At the stern of a robot's turning float, this fixed piece joins a 30 mm arm tube to a hardened stub axle in line with the float, and carries 178 N across it at the bearing, 64.5 mm inboard of the tube's axis. With the tube's axis as datum along the float, the stub's pressed end is 16.04 mm in diameter and runs from 43 to 21 mm inboard; a turning hub with a 35 mm bore ends 36 mm inboard and needs a close lap against mud. A cap fits over the outer end with a 39.4 mm pocket from 16 mm inboard to 28.5 mm outboard, has flats 36.4 mm apart from 9.5 mm inboard on, and brings two M5 bolts square to tube and float, at 0 and 21 mm outboard, whose sleeves press on the flats; wet grit, 24 a year.

The cap's bolts already squeeze from both sides, so they can also clamp the tube. The head gets a 30.1 mm cross bore and a 3 mm slit out to its end. One bolt crosses the tube and pins it; the other draws two ears together beyond it.

Most of the piece is round, so it is turned from 6061 bar. Flats, ears, bore and slit are then milled, and it is anodised. The head is 39 mm across with flats at 36, which clock the cap and give its sleeves a square seat.

The stub sits in a 16 mm bore, 22 mm deep. That leaves 6 mm of metal before the tube. The neck is 34 mm, so it runs 0.5 mm inside the turning hub over 7 mm, a labyrinth that grease can fill.

A waist of 24 mm follows, 10 mm long. At its outer end the aluminium alone sees 178 × 41.5 / 1,089 mm³ = 7 MPa.

The model, in build123d:

```python
"""Rear support. Origin at the neck's inner end, 43 inboard of the tube's axis; z points outboard, x along the tube.

Places along the float are given from its middle, where the tube's axis lies at 315.
"""

from build123d import *

LEFT, RIGHT = SIDES = (-1, 1)
CLEAR = {2: 2.4, 2.5: 2.9, 3: 3.4, 4: 4.5, 5: 5.5}  # holes for screws
LEAD_IN = 0.5
CAP_BOLT_PITCH = 21
HEAD_D, HEAD_SHOULDER, EARS_AT, HEAD_END, SOCKET_D, SOCKET_LEAD_IN = 39, 297, 332.5, 343, 30.1, 1
HEAD_FLATS, HEAD_FLATS_AT, HEAD_EARS, HEAD_SLIT = 36, 305, 15, 3  # the head is a slit clamp
SUPPORT_END = 272
SUPPORT_NECK_D = 34
STUB_SEAT_D = 16
STUB_SEAT = 22
SUPPORT_WAIST = (24, 282, 292)
TUBE_X = 315
ON_FLOOR = (Align.CENTER, Align.CENTER, Align.MIN)
CUT = Mode.SUBTRACT


def rod(d, z0, z1, mode=Mode.ADD):
    with Locations((0, 0, min(z0, z1))):
        Cylinder(d / 2, abs(z1 - z0), align=ON_FLOOR, mode=mode)


def rods(places, d, z0, z1, mode=Mode.ADD):
    with Locations(*places):
        rod(d, z0, z1, mode)


def holes(places, d, z0, z1):
    rods(places, d, z0, z1, CUT)


def lead_in(places, d, z, size):
    """Chamfers a hole's mouth, which lies at that z of each place."""
    with Locations(*places), Locations((0, 0, z)):
        Cone(d / 2 - size, d / 2 + size, 2 * size, align=(Align.CENTER, Align.CENTER, Align.MAX), mode=CUT)


def slab(x0, x1, y0, y1, z0, z1, mode=Mode.ADD):
    with Locations(((x0 + x1) / 2, (y0 + y1) / 2, (z0 + z1) / 2)):
        Box(abs(x1 - x0), abs(y1 - y0), abs(z1 - z0), mode=mode)


def turn(points, mode=Mode.ADD):
    """Revolves a half section, given as radius and height, about z."""
    with BuildSketch(Plane.XZ) as half:
        Polygon(*points, align=None)
    revolve(half.sketch, Axis.Z, mode=mode)


def groove(d, z0, z1, to):
    turn([(d / 2, z0), (to / 2, z0), (to / 2, z1), (d / 2, z1)], CUT)


TO_X, TO_Y = Rot(0, 90, 0), Rot(-90, 0, 0)  # these turn z onto x and onto y


def broken(points, *sharp):
    """The outline with a lead-in chamfer at the corners numbered."""
    out = []
    for k, point in enumerate(points):
        if k in sharp:
            out += [tuple(Vector(point) + (Vector(points[(k + way) % len(points)]) - Vector(point)).normalized() * LEAD_IN)[:2] for way in (-1, 1)]
        else:
            out.append(point)
    return out


def steps(*stations):
    """Height, diameter, height, ... as the corners of a stepped outline; ends with a height."""
    return [point for z0, d, z1 in zip(stations[::2], stations[1::2], stations[2::2]) for point in ((d / 2, z0), (d / 2, z1))]


def chamfered(outline, origin, inner, *sharp):
    """A stepped outline about its own origin, with chamfers at the corners numbered."""
    far = 1000 if inner else 0
    points = [(far, outline[0][1]), *outline, (far, outline[-1][1])]
    return [(r, z - origin) for r, z in broken(points, *(k + 1 for k in sharp))[1:-1]]


SUPPORT_OUTSIDE = chamfered(steps(SUPPORT_END, SUPPORT_NECK_D, HEAD_SHOULDER - 2, HEAD_D, HEAD_END), SUPPORT_END, False, 0, 2, 3)
SUPPORT_GROOVE = (SUPPORT_WAIST[0], *(at - SUPPORT_END for at in SUPPORT_WAIST[1:]))
SUPPORT_INSIDE = chamfered(steps(SUPPORT_END, STUB_SEAT_D, SUPPORT_END + STUB_SEAT), SUPPORT_END, True, 0)


def turned(outline, mode=Mode.ADD):
    turn([(0, outline[0][1]), *outline, (0, outline[-1][1])], mode)


def head_clamp(foot):
    """The socket for the arm tube, slit from the nose. One bolt crosses the tube, the other draws the two ears together."""
    socket, end = Pos(0, 0, TUBE_X - foot) * TO_X, HEAD_END - foot
    holes([socket], SOCKET_D, -HEAD_D, HEAD_D)
    lead_in([socket], SOCKET_D, HEAD_D / 2, SOCKET_LEAD_IN)
    for s in SIDES:
        slab(-HEAD_D, HEAD_D, s * HEAD_FLATS / 2, s * HEAD_D, HEAD_FLATS_AT - foot, end, CUT)
        slab(s * HEAD_EARS / 2, s * HEAD_D, -HEAD_D, HEAD_D, EARS_AT - foot, end, CUT)
    slab(-HEAD_D, HEAD_D, -HEAD_SLIT / 2, HEAD_SLIT / 2, TUBE_X - foot, end, CUT)
    holes([Pos(0, 0, TUBE_X + k * CAP_BOLT_PITCH - foot) * TO_Y for k in (0, 1)], CLEAR[5], -HEAD_D, HEAD_D)


with BuildPart() as p:
    turned(SUPPORT_OUTSIDE)
    turned(SUPPORT_INSIDE, CUT)
    groove(*SUPPORT_GROOVE, HEAD_D)
    head_clamp(SUPPORT_END)

result = p.part
```
